The dark front cover of a robotic mower has two lamp openings and a camera opening between them, all three to be filled from behind. The origin is the camera's axis at the cover's rear seats. The lamp openings are slots of 41.8 x 11.8 mm with round ends, at 43 mm to either side and 3 mm up; the camera's is 21.8 mm across. At the seats the edges of the lamp openings are chamfered by 0.8 mm, the camera's by 0.9 mm. Under the camera a wall of the cover runs back from the seats, 10.8 mm below the axis. The cover's outer face lies about 11 mm ahead of the seats and leans forward by 13 degrees toward the top.

A circuit board with the lamps stands 6.4 mm behind the seats. Its two mounting posts, 6 mm across, pass at 16 mm to either side and 9 mm up. The camera, 13 mm across, comes through the middle and must be sealed against hose water. The light should look even, not like dots. 20,000 a year, in sun and rain.

Three loose lenses would mean three gluing jobs. I join both lamp windows and the camera ring by a carrier 2 mm thick that lies against the seats and is bonded there in one gluing job. Under the camera the cover's wall leaves no room for a seat: over about 10 mm the carrier ends level with the ring, with a gap of 0.1 to 0.3 mm to the cover. Above the ring only 0.2 mm of the carrier meets the flat seat, and at the outer ends of the lamp windows only 0.3 mm. So the glue must run right round the ring and both windows and fill the chamfers and that gap; only then does it keep the water out.

The material is UV-stabilised opal polycarbonate, as the plain grade yellows in the sun. It scatters the light and takes a knock from a stone. Solid windows 11 mm deep would sink and cool slowly, so they are hollow from behind, with walls a little over 2 mm and a front of about 2.7 mm. Three shallow flutes run along each. The fronts follow the lean of the cover and stand 0.3 mm proud.

Round the camera a recess 15.4 mm across leaves 1.2 mm for an O-ring of 1.5 mm, a squeeze of 20%. Two notches in the carrier's upper edge pass the board's posts. Four small feet end 0.3 mm in front of the board, so if the bond ever lets go, the board still holds the lens in.

The model, in CadQuery:

```python
"""Lamp lens. Both lamp windows and the ring round the camera, on one carrier that is bonded into the front cover.

X points forward, Y to the left, Z up. The camera's axis at the cover's rear seats, the brief's origin, lies here at (323, 0, 142).
"""

import math
import cadquery as cq

SIDES = (1, -1)  # left, right
small_boss_d = 6
deck_z = 112
brow_z = 168
nose_foot = [(329.5, 0, 480), (324, 69, 30), (226, 165, 0), (-120, 260, 0)]  # at deck_z
nose_brow = [(342.5, 0, 480), (336.5, 69, 30), (240, 168, 0), (-120, 260, 0)]  # at brow_z
lamp_y, lamp_z, lamp_size, camera_z, ring_d, camera_d = 43, 145, (41, 11), 142, 21, 13
flute_pitch, flute_w = 2.6, 1.2  # three flutes in each lamp window
lens_x = 323
nose_board_x = 315
lens_feet = [(y, 136.5) for y in (-51, -22, 22, 51)]
lens_blend = 1  # the radius where windows and ring meet the carrier; the chamfers at the cover's seats clear it
camera_gland = (camera_d + 2.4, 2.2)  # for an O-ring 13 x 1.5
board_t = 1.6
nose_board_z = 144
nose_board_holes = [(16, 7), (-16, 7)]


def tan(degrees):
    return math.tan(math.radians(degrees))


def both(half):
    """A whole outline from its left half."""
    return half + [(x, -y, r) for x, y, r in reversed(half) if y]


def pad(x, y, length, width, r):
    x0, x1, y0, y1 = x - length / 2, x + length / 2, y - width / 2, y + width / 2
    return [(x1, y0, r), (x1, y1, r), (x0, y1, r), (x0, y0, r)]


def turns(corners):
    """Each corner with its radius and the directions that lead in and out."""
    points = [cq.Vector(x, y, 0) for x, y, r in corners]
    for k, (p, c) in enumerate(zip(points, corners)):
        yield p, c[2], (p - points[k - 1]).normalized(), (points[(k + 1) % len(points)] - p).normalized()


def inset(corners, d):
    """A convex, counterclockwise outline moved inward by d."""
    out = []
    for p, r, a, b in turns(corners):
        q = p + cq.Vector(0, 0, 1).cross(a + b) * (d / (1 + a.dot(b)))
        out.append((q.x, q.y, r - d if r else 0))
    return out


def outline(corners, z):
    """A closed wire with rounded corners."""
    spans, edges, up = [], [], cq.Vector(0, 0, z)
    for p, r, a, b in turns(corners):
        half = a.getAngle(b) / 2
        reach = r * math.tan(half)
        middle = p + up + (b - a).normalized() * (r * (1 / math.cos(half) - 1))
        spans.append((p + up - a * reach, middle, p + up + b * reach, r))
    for (start, middle, end, r), following in zip(spans, spans[1:] + spans[:1]):
        if r:
            edges.append(cq.Edge.makeThreePointArc(start, middle, end))
        edges.append(cq.Edge.makeLine(end, following[0]))
    return cq.Wire.assembleEdges(edges)


def stack(*levels):
    """Straight walls through outlines (corners, z)."""
    return cq.Solid.makeLoft([outline(corners, z) for corners, z in levels], True)


def post(y, z, d, x0, x1, draft=1.0):
    """A round post that points forward, d across at x0, that narrows toward x1."""
    return cq.Solid.makeCone(d / 2, d / 2 - (x1 - x0) * tan(draft), x1 - x0, cq.Vector(x0, y, z), cq.Vector(1, 0, 0))


def pin(y, z, d, x0, x1):
    return cq.Workplane("YZ", origin=(x0, y, z)).circle(d / 2).extrude(x1 - x0)


def nose(depth):
    """All that lies behind the nose, which leans forward."""

    def level(z):
        t = (z - deck_z) / (brow_z - deck_z)
        return [tuple(f + (b - f) * t for f, b in zip(*pair)) for pair in zip(nose_foot, nose_brow)]

    return stack(*((inset(both(level(z)), depth), z) for z in (100, 205)))


def lamp_outline(s, grow):
    return pad(s * lamp_y, lamp_z, lamp_size[0] + 2 * grow, lamp_size[1] + 2 * grow, lamp_size[1] / 2 + grow - 0.2)


def lamp_window(s, grow, x0, x1=345):
    """A lamp's outline drawn forward from x0, with 1 degree of draft."""
    solid = stack((lamp_outline(s, grow), x0), (lamp_outline(s, grow - (x1 - x0) * tan(1)), x1))
    return cq.Workplane(obj=solid.moved(cq.Location(cq.Plane.named("YZ"))))


def lamp_room(s):
    # the fillet takes the front rim, not the seams that cross the front from top to bottom
    return (
        lamp_window(s, -2.2, lens_x - 3)
        .intersect(nose(2.4))
        .edges()
        .filter(lambda e: e.BoundingBox().xmin > lens_x and e.BoundingBox().zlen < 4)
        .fillet(lens_blend)
    )


# windows and ring, up to the nose
p = lamp_window(1, 0.1, lens_x).union(lamp_window(-1, 0.1, lens_x))
p = p.union(post(0, camera_z, ring_d + 0.3, lens_x - 2, 345)).intersect(nose(-0.3))

flutes = (
    cq.Workplane("YZ", origin=(lens_x, 0, lamp_z))
    .rarray(2 * lamp_y, flute_pitch, 2, 3)
    .rect(lamp_size[0] - 8, flute_w)
    .extrude(345 - lens_x)
    .edges("|X")
    .fillet(0.5)
    .cut(nose(0.15))
)
p = p.cut(flutes)

carrier = (
    cq.Workplane("YZ", origin=(lens_x - 2, 0, lamp_z - 1.5))
    .rect(2 * lamp_y + lamp_size[0] + 3, 19)
    .extrude(2)
    .edges("|X")
    .fillet(7)
    .union(pin(0, camera_z, ring_d + 3, lens_x - 2, lens_x))
)
p = p.union(carrier)

# windows and ring stand in the inner wires of the carrier's front face
front = p.faces("|X").faces(">X").val()
p = p.newObject([e for w in front.innerWires() for e in w.Edges()]).fillet(lens_blend)

for s in SIDES:
    p = p.cut(lamp_room(s))
under = cq.Workplane("XY", origin=(300, 0, 100)).box(50, 520, camera_z - ring_d / 2 - 0.2 - 100, centered=(False, True, False))
p = p.cut(under)  # the carrier clears the cover's wall under the camera
p = p.cut(post(0, camera_z, camera_d + 0.9, lens_x - 3, 345))
p = p.cut(pin(0, camera_z, camera_gland[0], lens_x - 3, lens_x - 2 + camera_gland[1]))
for y, z in nose_board_holes:
    p = p.cut(pin(y, nose_board_z + z, small_boss_d + 0.7, lens_x - 3, lens_x + 1))
for y, z in lens_feet:
    p = p.union(post(y, z, 2.6, nose_board_x + board_t + 0.3, lens_x - 1, -1))  # feet

result = p
```
